A bench-mounted SCARA arm needs a hollow foot that houses its shoulder drive. The bench has four M8 threads on a 192 mm square, whose middle lies 34 mm behind the shoulder axis, and two 6 mm pins at ±70 mm lengthwise and ±96 mm across on one diagonal; from above come a Ø119.8 spigot with sixteen M5 on Ø133, and a 60 mm square motor that ends 138 mm below the top face. Behind the axis, a stop block passes on 19 kN through two 10 mm pins 50 mm apart, with three M6 between them on 12.5 mm centres, all at 82.5 mm, and an M36 conduit gland stands at 115 mm; both ends stay open for access and take flat covers with M3 screws, while a jammed tool tilts the whole with 253 N m. Two 4 mm pins also enter the roof on Ø133: seen from behind, a dowel that sets the drive's angle, 11.25° left of the front, and a gauge pin for mastering, 7.5° right of it. Under the gland, the sole takes an M4 earth screw, on a seat cut bare after anodising. The shop makes 200 a year, has no foundry and can pay for one forming tool.

Open ends and a closed middle suit one section all the way through, so the base is extruded in 6063-T6, sawn to 220 mm and milled on its sole, roof and ends. From solid, a 19.8 kg block would end as 3.2 kg.

The section is 174 mm wide with 7 mm walls. Ledges 13 mm thick widen the foot to 214 mm, which puts the M8 holes outside the walls, where a key reaches them. Tilt loads two bolts with about 253 / 0.192 / 2 = 660 N each.

The height of 156 mm leaves the motor 18 mm above the bench, 2.5 mm clear of the sole's middle rib. The roof is 12 mm thick and gives the M5 screws over two diameters of thread. Ribs for the covers' screws come with the extrusion and need only drilling and tapping. The gland's hole is a plain 36.5 mm.

The part in CadQuery (millimetres):

```python
"""Base. The origin is on the shoulder axis, level with the bench, and +x points to the base's rear."""

import math
import cadquery as cq

PITCH = {3: 0.5, 4: 0.7, 5: 0.8, 6: 1, 36: 2}
LEAD_IN = 0.5  # chamfer of pilots and seats
EDGE_BREAK, RIM_BREAK = 0.3, 0.2  # of cut edges that a hand meets; the smaller at the rims of holes and recesses
DOWEL_D = 4
SLIP = 0.03
SPOT_D = 12
BASE_L, BASE_W, BASE_H, BASE_R = 220, 174, 156, 14
BASE_FRONT = -76
BASE_REAR = BASE_FRONT + BASE_L
BASE_WALL, BASE_ROOF, BASE_SOLE, BASE_RIB_R = 7, 12, 8, 5.5
FOOT_W, FOOT_T, FOOT_PITCH, FOOT_HOLE = 214, 13, 192, 10  # four M8 bolts
FOOT_ROOT_R, FOOT_EDGE_R = 1.5, 0.5
FOOT_HOLES = [(BASE_FRONT + BASE_L / 2 + i * FOOT_PITCH / 2, j * FOOT_PITCH / 2) for i in (-1, 1) for j in (-1, 1)]
COVER_SCREWS = [(y, z) for y in (-81, 81) for z in (10, 75, 140)] + [(0, 10), (0, 148)]
COVER_THREAD = 5
BASE_GLAND_X = 115
BASE_EARTH_AT, BASE_EARTH_Z = (BASE_GLAND_X, 0), 12.5  # a seat in the sole's rib, where a driver reaches it through the gland's hole
DATUM_D, DATUM_DEPTH, DATUM_PITCH = 6, 8, 140  # two H7 holes under the foot, for pins in the bench
DATUM_HOLES = [(BASE_FRONT + BASE_L / 2 + i * DATUM_PITCH / 2, i * FOOT_PITCH / 2) for i in (-1, 1)]
FLANGE_PCD = 133
FLANGE_SCREWS = 16
FLANGE_SPIGOT = 120
STOP_BOLT_X = 82.5
STOP_PITCH = 12.5
STOP_PIN_D = 10
STOP_SCREWS = [(STOP_BOLT_X, k * STOP_PITCH) for k in (-1, 0, 1)]
STOP_PINS = [(STOP_BOLT_X, k * STOP_PITCH) for k in (-2, 2)]
MASTER_TURN = 7.5
GLAND_THREAD = 36
GLAND_HOLE = GLAND_THREAD + 0.5  # plain: the cables' plugs pass it before the gland is seated


def turned(*outline):
    """A solid of revolution about z, from its (radius, z) outline."""
    return cq.Workplane("XZ").polyline(outline).close().revolve(360, (0, 0), (0, 1)).val()


def drill_depth(d, thread):
    """Full-diameter depth of the tap drill under a blind thread."""
    return thread + 2 * PITCH[d]


def tapped_hole(d, thread):
    """A blind metric thread, with the tap drill's run-out and point below it."""
    core, depth = (d - PITCH[d]) / 2, drill_depth(d, thread)
    return turned((0, 0), (d / 2, 0), (d / 2, -thread), (core, -thread), (core, -depth), (0, -depth - 0.36 * core))


def dowel_hole(d, depth):
    """A blind reamed hole, with the drill's run-out and point below it."""
    r, core = d / 2, round(d) / 2 - 0.1
    return turned((0, 0), (r + 0.3, 0), (r, -0.3), (r, -depth), (core, -depth), (core, -depth - 0.6), (0, -depth - 0.6 - 0.36 * core))


def ring(pcd, count):
    """Points of a bolt circle."""
    return [(pcd / 2 * math.cos(a), pcd / 2 * math.sin(a)) for a in (math.radians(360 * k / count) for k in range(count))]


def swung(angle, x, y=0):
    """A point turned about the origin."""
    a = math.radians(angle)
    return x * math.cos(a) - y * math.sin(a), x * math.sin(a) + y * math.cos(a)


FLANGE_HOLES = ring(FLANGE_PCD, FLANGE_SCREWS)
FLANGE_DOWEL, J1_MASTER = (swung(180 + turn, FLANGE_PCD / 2) for turn in (180 / FLANGE_SCREWS, -MASTER_TURN))  # between the front screws


def half_chord(offset):
    """Half the width of a rib's circle, at a distance from its centre."""
    return math.sqrt(BASE_RIB_R**2 - offset**2)


def base_room():
    """The room inside the extruded section, over the base's whole length."""
    wall, roof = BASE_W / 2 - BASE_WALL, BASE_H - BASE_ROOF
    (y, low), (_, middle), (_, high) = COVER_SCREWS[3:6]
    _, sole = COVER_SCREWS[6]
    rise = half_chord(y - wall)
    # ribs that take the covers' screws, each as an arc's start, middle and end
    right = [
        [(y - half_chord(low - BASE_SOLE), BASE_SOLE), (y - BASE_RIB_R, low), (wall, low + rise)],
        [(wall, middle - rise), (y - BASE_RIB_R, middle), (wall, middle + rise)],
        [(wall, high - rise), (y - BASE_RIB_R, high), (y - half_chord(roof - high), roof)],
    ]
    left = [[(-u, v) for u, v in reversed(arc)] for arc in reversed(right)]
    half = half_chord(sole - BASE_SOLE)
    centre = [(-half, BASE_SOLE), (0, sole + BASE_RIB_R), (half, BASE_SOLE)]

    room = cq.Workplane("YZ", origin=(BASE_FRONT, 0, 0)).moveTo(*left[-1][-1])
    for start, mid, end in [centre] + right + left:
        room = room.lineTo(*start).threePointArc(mid, end)
    return room.close().extrude(BASE_L).edges("|X").fillet(3)


foot = (
    cq.Workplane("XY", origin=(BASE_FRONT, 0, 0))
    .box(BASE_L, FOOT_W, FOOT_T, centered=(False, True, False))
    .edges("|X and >Z")
    .fillet(FOOT_EDGE_R)
)
base = (
    cq.Workplane("XY", origin=(BASE_FRONT, 0, 0))
    .box(BASE_L, BASE_W, BASE_H, centered=(False, True, False))
    .edges("|X and >Z")
    .fillet(BASE_R)
    .union(foot)
    .edges("|X")
    .edges(cq.selectors.BoxSelector((BASE_FRONT, -BASE_W / 2 - 1, FOOT_T - 1), (BASE_REAR, BASE_W / 2 + 1, FOOT_T + 1)))
    .fillet(FOOT_ROOT_R)
    .cut(base_room())
)
base = base.edges("|X and <Z").chamfer(LEAD_IN)
base = base.faces("|X").edges().chamfer(EDGE_BREAK)

# foot
base = (
    base.copyWorkplane(cq.Workplane("XY", origin=(0, 0, FOOT_T)))
    .pushPoints(FOOT_HOLES)
    .cskHole(FOOT_HOLE, FOOT_HOLE + 2 * RIM_BREAK, 90, FOOT_T / 2)
)
datum_hole = dowel_hole(DATUM_D, DATUM_DEPTH)
base = (
    base.copyWorkplane(cq.Workplane("YX"))
    .pushPoints([(y, x) for x, y in FOOT_HOLES])
    .cskHole(FOOT_HOLE, FOOT_HOLE + 2 * RIM_BREAK, 90, FOOT_T / 2)
    .pushPoints([(y, x) for x, y in DATUM_HOLES])
    .cutEach(lambda loc: datum_hole.moved(loc), True)
)

# roof
base = (
    base.copyWorkplane(cq.Workplane("XY", origin=(0, 0, BASE_H)))
    .pushPoints([(0, 0)])
    .cskHole(FLANGE_SPIGOT, FLANGE_SPIGOT + 2 * LEAD_IN, 90, BASE_ROOF)
    .pushPoints(FLANGE_HOLES)
    .hole(5, BASE_ROOF)
    .pushPoints([FLANGE_DOWEL])
    .cskHole(DOWEL_D + SLIP, DOWEL_D + SLIP + 2 * 0.3, 90, BASE_ROOF)
    .pushPoints([J1_MASTER])
    .cskHole(DOWEL_D, DOWEL_D + 2 * 0.3, 90, BASE_ROOF)
    .pushPoints(STOP_SCREWS)
    .hole(6, BASE_ROOF)
    .pushPoints(STOP_PINS)
    .cskHole(STOP_PIN_D + SLIP, STOP_PIN_D + SLIP + 2 * LEAD_IN, 90, BASE_ROOF)
    .pushPoints([(BASE_GLAND_X, 0)])
    .cskHole(GLAND_HOLE, GLAND_HOLE + 2 * LEAD_IN, 90, BASE_ROOF)
)

# earth
base = (
    base.copyWorkplane(cq.Workplane("XY", origin=(0, 0, BASE_EARTH_Z + BASE_RIB_R)))
    .pushPoints([BASE_EARTH_AT])
    .cboreHole(4, SPOT_D, BASE_RIB_R, BASE_EARTH_Z + BASE_RIB_R)
)

# covers
cover_hole = tapped_hole(3, COVER_THREAD)
base = (
    base.copyWorkplane(cq.Workplane("ZY", origin=(BASE_FRONT, 0, 0)))
    .pushPoints([(z, y) for y, z in COVER_SCREWS])
    .cutEach(lambda loc: cover_hole.moved(loc), True)
)
base = (
    base.copyWorkplane(cq.Workplane("YZ", origin=(BASE_REAR, 0, 0)))
    .pushPoints(COVER_SCREWS)
    .cutEach(lambda loc: cover_hole.moved(loc), True)
)

result = base
```
